- Seat for the outer ring of a crossed roller bearing on a flat aluminium plate.
- The bearing measures 55 × 120 × 15. Both its rings end flush on both faces, so on a bare plate the inner ring, up to 81 in diameter, would rub.
- The outer ring is held by eight M5 screws on a circle of 105, which pass through this part.
- At least 0.5 mm must stay free under the inner ring.
- The bearing carries a glass holder and 30 kg of glass, either way up, and turns only 3° each way.
- Every added millimetre of height moves the glass away from the gripper.
- Two a year.

A plain ring under the outer race lifts the bearing clear. It is laser cut from 1 mm S235 sheet: twice the free height asked for, and no more added to the stack. Sheet is even enough in thickness to use as it comes, so nothing needs turning or grinding. Zinc plating keeps rust off.

The outside is 120, like the bearing. The bore is 93, which stays 6 mm clear of the inner ring all round and still leaves 3 mm of metal inside the screw holes. Eight 5.5 mm holes on 105 take the M5 screws. They clamp straight through the ring, so it cannot shift. Its seat is about 4500 mm² less the holes, so the pressure from holder and glass is negligible.

The part in build123d (millimetres):

```python
"""Outer yaw shim."""

import math
from build123d import *

DOWN = (0, 0, -1)
CLEAR = {4: 4.5, 5: 5.5, 6: 6.6, 8: 9, 10: 11, 12: 13.5, 16: 17.5}  # ISO 273 medium
HANGING = (Align.CENTER, Align.CENTER, Align.MAX)


def circle(diameter, count, start=45):
    return [(diameter / 2 * math.cos(t), diameter / 2 * math.sin(t)) for t in (math.radians(start + 360 * k / count) for k in range(count))]


SMALL_RING = (55, 120, 15, 65, 105, 8)
YAW_SHIM_T = 1


def drill(points, out, diameter, depth):
    """Holes into the face that looks toward out. A hole of a thread's size is tapped."""
    with Locations(*[Plane(origin=p, z_dir=out) for p in points]):
        Cylinder(diameter / 2, depth, align=HANGING, mode=Mode.SUBTRACT)


def level(points, z, x=0, y=0):
    return [(x + u, y + v, z) for u, v in points]


def ring_bolts(sizes, outer):
    return circle(sizes[4 if outer else 3], sizes[5], 180 / sizes[5])


sizes = SMALL_RING
outer = True
thickness = YAW_SHIM_T
bore = 93
outside = SMALL_RING[1]

with BuildPart() as spacer:
    with BuildSketch():
        Circle(outside / 2)
        Circle(bore / 2, mode=Mode.SUBTRACT)
    extrude(amount=thickness)
    drill(level(ring_bolts(sizes, outer), 0), DOWN, CLEAR[5], thickness)

result = spacer.part
```
